We need the battery section of an underwater vehicle's pressure hull, 4 a year. It must stand 3.0 MPa of seawater outside, with air inside.

Measure from the front face; the rear face is at 760 mm. Neighbours are 360 mm across. At each end a 339.9 mm spigot with two 5.33 mm O-rings on 331.4 mm groove floors enters, 45 mm at the front and 45.5 mm at the rear. The rear spigot belongs to a loose ring, which needs 0.5 mm of end play in this tube so that our face meets the next tube's.

A 4 mm dowel, 175.3 mm to port of the axis, enters 38 mm from the front. The next tube has a 4.4 mm socket, 39 mm deep, in the same place.

On top, fittings stand at 135 and 295 mm: foot 38 mm, stem 16 mm with a seal 5.5 mm down, and a 3 mm pin, 3 mm long, 15.5 mm to starboard. An M12 × 1.5 plug with an 18 mm seal stands at 245 mm. Crews lever the rear seam open. A chassis 298.4 mm across slides through.

Outside pressure makes buckling the first question. I take 6061-T6 tube with a 336.55 mm bore and turn it to 360 mm outside, which leaves 11.7 mm of wall. Even without help from the end rings it collapses only at 2E/(1−ν²) × (t/D)³ = 5.9 MPa.

Only the ends need an accurate bore. Each has a 340 H8 seat, 46 mm deep, with a 15° lead-in for the O-rings; between them the bore stays as drawn. The seats squeeze the 5.33 mm cord to 4.3 mm.

The top fittings need flat faces, so I mill 40 mm spots to 178.5 mm from the axis, and a 22 mm spot for the plug. That leaves 10.2 mm of wall and 3.0 × 180 / 10.2 = 53 MPa of hoop stress, before the rise at the bores.

The front end has a 4.4 mm dowel socket. The rear has a reamed seat, 12 mm deep, for the next dowel, and two opposite lever slots, 4 × 20 mm. The slots stop at 174 mm radius, outside the sealing bore.

CAD program (build123d, mm):

```python
"""Main tube."""

import functools
from typing import NamedTuple
from build123d import *

STARBOARD = (1, 0, 0)
UP = (0, 1, 0)
AFT = (0, 0, 1)
FORE = (0, 0, -1)
ON_BASE = (Align.CENTER, Align.CENTER, Align.MIN)
PITCH = {3: 0.5, 4: 0.7, 5: 0.8, 6: 1, 8: 1.25, 10: 1.5, 12: 1.5, 16: 1.5, 24: 1.5}  # M12 and over are fine threads
TAP_DRILL = {3: 2.5, 4: 3.3, 5: 4.2, 6: 5, 8: 6.8, 10: 8.5, 12: 10.5, 16: 14.5, 24: 22.5}
DRILL_POINT = 0.3  # length of a 118 degree point, in diameters


def facing(point, way, x_dir=None):
    """A place at the point, with its Z along the way."""
    return Location(Plane(point, x_dir=x_dir or (AFT if abs(way[0]) > 0.5 else STARBOARD), z_dir=way))


def radial(angle, r, z):
    """A place on a cylinder about Z: its Z points outward, its X aft."""
    return Rot(0, 0, angle) * facing((r, 0, z), STARBOARD)


class Holes(NamedTuple):
    """Like holes. Each runs from its place along -Z; kind is drill, ream or tap."""

    places: list
    d: float
    depth: float
    kind: str = "drill"
    blind: bool = False
    counterbore: tuple = ()
    countersink: float = 0

    @property
    def drilled(self):
        """Diameter and depth of the drill: it goes deeper than a blind thread or reamer."""
        if self.kind == "tap":
            return TAP_DRILL[self.d], self.depth + 3 * PITCH[self.d] * self.blind
        if self.kind == "ream":
            return round(self.d - (0.5 if self.d > 13 else 0.1 if self.blind else 0.2), 1), self.depth + 1 * self.blind
        return self.d, self.depth


def section(points, plane=Plane.XZ):
    """A face through the points; a third number is the radius of the arc that ends at that point."""
    edges = []
    for a, b in zip(points, points[1:] + points[:1]):
        edges += (RadiusArc(a[:2], b[:2], b[2]) if len(b) > 2 else Line(a[:2], b)).edges()
    return plane * Face(Wire(edges))


def hole_room(holes):
    d, depth = holes.drilled
    outline = [(holes.d / 2, holes.depth)]
    if holes.blind:
        outline += [(d / 2, holes.depth), (d / 2, depth)] * (depth > holes.depth) + [(0, depth + DRILL_POINT * d)]
    else:
        outline += [(0, holes.depth)]
    mouth = [(holes.d / 2, 0)]
    if holes.counterbore:
        wide, deep = holes.counterbore
        mouth = [(wide / 2, 0), (wide / 2, deep), (holes.d / 2, deep)]
    if holes.countersink:
        mouth = [(holes.countersink / 2, 0), (holes.d / 2, (holes.countersink - holes.d) / 2)]
    return Solid.revolve(section([(r, -z) for r, z in [(0, 0), *mouth, *outline]]), 360, Axis.Z)


def drilled(table):
    """What the holes of a table take out of a piece."""
    return [place * room for holes in table for room in [hole_room(holes)] for place in holes.places]


HULL_R = 180
NOSE_SEAM = 340
RIM = 70  # the band of the front bulkhead, and of the joint ring, that shows between two seams
FORWARD_LENGTH = 200
MAIN_LENGTH = 760
FORWARD_AT = NOSE_SEAM + RIM
JOINT_RING_AT = FORWARD_AT + FORWARD_LENGTH
MAIN_AT = JOINT_RING_AT + RIM
SEAM = 0.8  # chamfer on each side of a seam
TUBE_BORE = 336.55  # the stock tube's bore, beyond the boring bar's reach
SEAT_R, SEAT_DEPTH = 170, 46  # H8 seat of each hull joint
DOWEL_X, DOWEL_D, DOWEL_LENGTH, DOWEL_SEAT = -175.3, 4, 50, 12  # one in each of the five seams clocks it before its O-rings enter
PRY_ANGLES, PRY_GAP, PRY_WIDTH, PRY_CORNER, PRY_FLOOR_R = (90, 270), 4, 20, 2.5, 174  # two opposite slots in each seam take levers, clear of the sealing bore
POST_AT = 975
SWITCH_AT = 815
PLUG_AT = 925
SPOT_R, SPOT_D, PLUG_SPOT_D = 178.5, 40, 22  # spot faces of the top fittings
TOP_BORE, TOP_PIN_X, TOP_PIN_D, TOP_PIN = 16, 15.5, 3, 3  # H7 for a fitting's stem; a pin under its foot keeps it from turning


def rim(length):
    return [(HULL_R - SEAM, 0), (HULL_R, SEAM), (HULL_R, length - SEAM), (HULL_R - SEAM, length)]


def tube_section(length, bore_r):
    seat = [(SEAT_R + 1.2, 0), (SEAT_R, 4.5), (SEAT_R, SEAT_DEPTH), (bore_r + 0.5, SEAT_DEPTH), (bore_r, SEAT_DEPTH + 0.5)]
    return seat[::-1] + rim(length) + [(r, length - z) for r, z in seat]


def dowel_seat(z, way=AFT, blind=True):
    return Holes([facing((DOWEL_X, 0, z), way)], DOWEL_D - 0.02, DOWEL_SEAT, "ream", blind=blind)


def dowel_socket(z=0, way=FORE):
    return Holes([facing((DOWEL_X, 0, z), way)], DOWEL_D + 0.4, DOWEL_LENGTH - DOWEL_SEAT + 1, blind=True)


def pry_slots(*seams):
    """What the levers' slots take out of a piece at its seams."""
    with BuildPart() as slot:
        with BuildSketch():
            RectangleRounded(2 * PRY_GAP, PRY_WIDTH, PRY_CORNER)
        extrude(amount=HULL_R - PRY_FLOOR_R + 1)
    return [radial(a, PRY_FLOOR_R, z) * slot.part for z in seams for a in PRY_ANGLES]


def top_port(at, tube_at=0):
    return facing((0, SPOT_R, at - tube_at), UP)


def fitting_holes(*ports):
    """The bore of each top fitting's stem, and the socket of its pin."""
    return [
        Holes(list(ports), TOP_BORE, 11, "ream", countersink=TOP_BORE + 1),
        Holes([port * Pos(TOP_PIN_X, 0) for port in ports], TOP_PIN_D + 0.1, TOP_PIN + 0.5, blind=True),
    ]


MAIN_TUBE_SECTION = tube_section(MAIN_LENGTH, TUBE_BORE / 2)
MAIN_TUBE_SPOTS = [(top_port(SWITCH_AT, MAIN_AT), SPOT_D), (top_port(POST_AT, MAIN_AT), SPOT_D), (top_port(PLUG_AT, MAIN_AT), PLUG_SPOT_D)]
MAIN_TUBE_HOLES = [
    *fitting_holes(top_port(SWITCH_AT, MAIN_AT), top_port(POST_AT, MAIN_AT)),
    Holes([top_port(PLUG_AT, MAIN_AT)], 12, 11, "tap"),
    dowel_socket(),
    dowel_seat(MAIN_LENGTH),
]


def hull_tube(outline, length, spots, holes):
    with BuildPart() as tube:
        revolve(section(outline), Axis.Z)
        for place, d in spots:
            with Locations(place):
                Cylinder(d / 2, 5, align=ON_BASE, mode=Mode.SUBTRACT)
        add(pry_slots(length), mode=Mode.SUBTRACT)
        add(drilled(holes), mode=Mode.SUBTRACT)
    return tube.part


@functools.cache
def make_main_tube():
    return hull_tube(MAIN_TUBE_SECTION, MAIN_LENGTH, MAIN_TUBE_SPOTS, MAIN_TUBE_HOLES)


result = make_main_tube()
```
